We need the body of a 110 mm servo motor, 20,000 a year. It joins two end shields 123 mm apart, holds the stator and sheds the winding's 60 W and the core's losses.

Measure from the front end, angles from horizontal.
- Shields: spigots for a 98 H7 bore, 6 long, with O-rings. Four M5 screws at each end on a 115 circle, at 58° and every 90°.
- Stator: steel, 98.16 across, 60 long, rear end at 88. It must not slip at 12 N m up to 130 °C. A notch on top takes an M4 set screw at 61. Windings behind it are 95 across.
- Gearbox bolts: M8, on a 130 circle at 45°, with 13 mm heads put in from behind.
- On top: a 44 x 18 label at 61, and a 35 square pedestal at 103. The pedestal's 26.5 foot lands on bare metal 0.5 below the surface. It needs M3 threads 9.5 either side, an M4 earth thread at 94.2 and a 10 mm lead hole at 106.

Stay within 110 x 110.

The section can be the same from end to end, so I extrude it in 6063-T6, saw it, and machine only bores, ends, holes and one recess. Cooling fins then come with the profile.

The outline is a cross with arms 72 wide round a 110 tube. Its faces stay 10 mm from the bolt centres, so a 13 mm head has 3.5 mm to spare. Three sides carry two groups of eight grooves each, 2.4 wide at 4 pitch. The top has eight and keeps a flat band 36 wide for pedestal and label. Over the M5 threads the grooves are only 1.5 deep.

The bore is extruded at 96.8, which clears the windings. Turning it to 98 as far as 88 leaves a 0.6 shoulder that stops the stator. The fit is at least 0.125 tight; aluminium outgrows steel by 0.0011 mm/K here, so it grips to about 130 °C. A second 98 recess, 6.5 deep, takes the rear spigot.

The pedestal's recess is machined after extrusion and kept free of paint, for the earth.

The model, in CadQuery:

```python
"""Housing. z = 0 is its front end, z points to the rear and y is up.

Names that end in _AT are distances behind the motor's mounting face, which lies 12 in front of z = 0.
"""

import math
import cadquery as cq

FRAME = 110
STOCK = 0.5  # room beyond the end of the rear spigot
LEAD_IN = 0.5
PITCH = {2.5: 0.45, 3: 0.5, 4: 0.7, 5: 0.8, 6: 1}
FLANGE_THICK = 12
TIE_CIRCLE = 115
TIE_ANGLE = 58
SPIGOT_LONG = 6
HOUSING_LONG = 123
ARM_WIDE, TUBE_D = 72, 110
GROOVE_FIRST, GROOVE_PITCH, GROOVE_WIDE, GROOVES = 3.7, 4, 2.4, 8
GROOVE_ROOT_D, GROOVE_DEEP, PORT_GROOVE_DEEP, FIN_ROUND = 106, 7, 1.5, 0.4
TOP_BAND_WIDE = 36
FLUTE_FIRST, FLUTE_PITCH, FLUTE_WIDE, FLUTES = 45.5, 3.5, 1.5, 3
EXTRUDED_BORE, HOUSING_BORE = 96.8, 98
TIE_THREAD_DEEP = 14
LABEL_AT = 73
POWER_AT = 115
PEDESTAL_SCREWS = 19
PEDESTAL_FOOT_D = 26.5
FOOT_SUNK = 0.5
FOOT_PLAY = 0.2
LEAD_HOLE_D = 10
LEAD_HOLE_OFF = 3
EARTH_OFF = -8.8
SHEET, SHEETS, STACK_AT = 0.5, 120, 40
STACK = SHEET * SHEETS
STACK_END_AT = STACK_AT + STACK
STATOR_BORE = 58.6


def polar(radius, angle):
    return radius * math.cos(math.radians(angle)), radius * math.sin(math.radians(angle))


def circle_of(diameter, count, start=0):
    return [polar(diameter / 2, start + 360 * k / count) for k in range(count)]


def slope(height, angle):
    return height * math.tan(math.radians(angle))


def turned(points):
    return cq.Workplane("XZ").polyline(points).close().revolve(360, (0, 0, 0), (0, 1, 0))


def drilled_depth(thread, deep):
    return deep + 2.5 * PITCH[thread]


def tapped(thread, deep):
    """A blind tapped hole from z = 0 down: the thread, the drilled run-out and the drill's point."""
    core, floor = (thread - PITCH[thread]) / 2, -drilled_depth(thread, deep)
    return turned([(0, 0), (thread / 2, 0), (thread / 2, -deep), (core, -deep), (core, floor), (0, floor - slope(core, 20))])


TIES = circle_of(TIE_CIRCLE, 4, TIE_ANGLE)
PEDESTAL_HOLES = circle_of(PEDESTAL_SCREWS, 2, 90)
STATOR_STOP = STACK_END_AT - FLANGE_THICK
REAR_SPIGOT_STOP = HOUSING_LONG - SPIGOT_LONG - STOCK
STATOR_SEAT_CUT = [(HOUSING_BORE / 2 + LEAD_IN, 0), (HOUSING_BORE / 2, 1.5), (HOUSING_BORE / 2, STATOR_STOP), (EXTRUDED_BORE / 2, STATOR_STOP)]
REAR_RECESS_CUT = [(HOUSING_BORE / 2 + LEAD_IN, HOUSING_LONG), (HOUSING_BORE / 2, HOUSING_LONG - 1.5), (HOUSING_BORE / 2, REAR_SPIGOT_STOP), (EXTRUDED_BORE / 2, REAR_SPIGOT_STOP)]
TOP_HOLES = [
    (0, POWER_AT + LEAD_HOLE_OFF - FLANGE_THICK, LEAD_HOLE_D), (0, POWER_AT + EARTH_OFF - FLANGE_THICK, 4), (0, LABEL_AT - FLANGE_THICK, 4),
    *((y, POWER_AT - FLANGE_THICK, 3) for _, y in PEDESTAL_HOLES)]


def cross_body():
    """The motor's outline behind the flange: the corners are cut back to the tube, to clear the mounting bolts."""
    end, arm, tube = FRAME / 2, ARM_WIDE / 2, TUBE_D / 2
    step = math.sqrt(tube**2 - arm**2)  # where the tube meets the arms' flanks
    return (
        cq.Workplane("XY")
        .moveTo(arm, end)
        .lineTo(arm, step)
        .threePointArc(polar(tube, 45), (step, arm))
        .lineTo(end, arm)
        .lineTo(end, -arm)
        .lineTo(step, -arm)
        .threePointArc(polar(tube, -45), (arm, -step))
        .lineTo(arm, -end)
        .lineTo(-arm, -end)
        .lineTo(-arm, -step)
        .threePointArc(polar(tube, -135), (-step, -arm))
        .lineTo(-end, -arm)
        .lineTo(-end, arm)
        .lineTo(-step, arm)
        .threePointArc(polar(tube, 135), (-arm, step))
        .lineTo(-arm, end)
        .close()
        .extrude(HOUSING_LONG)
        .edges("|Z")
        .filter(lambda e: max(abs(e.Center().x), abs(e.Center().y)) > end - 0.01)
        .fillet(FIN_ROUND)
    )


def groove_depth(across):
    """The roots follow the tube; over a screw port the grooves are shallow."""
    if abs(across - TIES[0][0]) < GROOVE_PITCH:
        return PORT_GROOVE_DEEP
    return min(FRAME / 2 - math.sqrt((GROOVE_ROOT_D / 2) ** 2 - across**2), GROOVE_DEEP)


def groove_cutter(deep):
    """One groove below y = 0, with a round root and rounded fin tips."""
    half, lip = GROOVE_WIDE / 2, GROOVE_WIDE / 2 + FIN_ROUND + 0.2
    side = [(lip, 1), (lip, 0), (half, 0), (half, -deep)]
    return (
        cq.Workplane("XY")
        .polyline([(-x, y) for x, y in side] + side[::-1])
        .close()
        .extrude(HOUSING_LONG)
        .edges("|Z")
        .filter(lambda e: abs(e.Center().y) < 0.01 and abs(e.Center().x) < half + 0.01)
        .fillet(FIN_ROUND)
        .edges("|Z and <Y")
        .fillet(GROOVE_WIDE / 3)
    )


def housing_extrusion():
    grooves = [side * (GROOVE_FIRST + k * GROOVE_PITCH) for side in (-1, 1) for k in range(GROOVES)]
    sides = [0, 90, 180, 270]
    cutters = []
    for across in grooves:
        groove = groove_cutter(groove_depth(across)).translate((across, FRAME / 2, 0))
        finned = sides if abs(across) > TOP_BAND_WIDE / 2 else sides[1:]  # the top keeps a flat band for pedestal and label
        cutters += [groove.rotate((0, 0, 0), (0, 0, 1), turn).val() for turn in finned]
    flutes = (
        cq.Workplane("XY")
        .pushPoints([(flank * ARM_WIDE / 2, FLUTE_FIRST + k * FLUTE_PITCH) for flank in (-1, 1) for k in range(FLUTES)])
        .circle(FLUTE_WIDE / 2)
        .extrude(HOUSING_LONG)
    )
    for turn in sides:
        cutters += flutes.rotate((0, 0, 0), (0, 0, 1), turn).solids().vals()
    return cross_body().cut(cq.Workplane("XY").newObject(cutters))


housing = housing_extrusion().cut(turned([(0, 0), *STATOR_SEAT_CUT, *REAR_RECESS_CUT[::-1], (0, HOUSING_LONG)]))

tie_hole = tapped(5, TIE_THREAD_DEEP)
for x, y in TIES:
    housing = housing.cut(tie_hole.translate((x, y, HOUSING_LONG)))
    housing = housing.cut(tie_hole.rotate((0, 0, 0), (1, 0, 0), 180).translate((x, y, 0)))

top = cq.Workplane("XZ", origin=(0, FRAME / 2, 0))
for across, along, diameter in TOP_HOLES:
    housing = housing.cut(top.pushPoints([(across, along)]).circle(diameter / 2).extrude((FRAME - STATOR_BORE) / 2))

# the pedestal's foot stands in this recess
housing = housing.cut(top.pushPoints([(0, POWER_AT - FLANGE_THICK)]).circle((PEDESTAL_FOOT_D + FOOT_PLAY) / 2).extrude(FOOT_SUNK))

result = housing
```
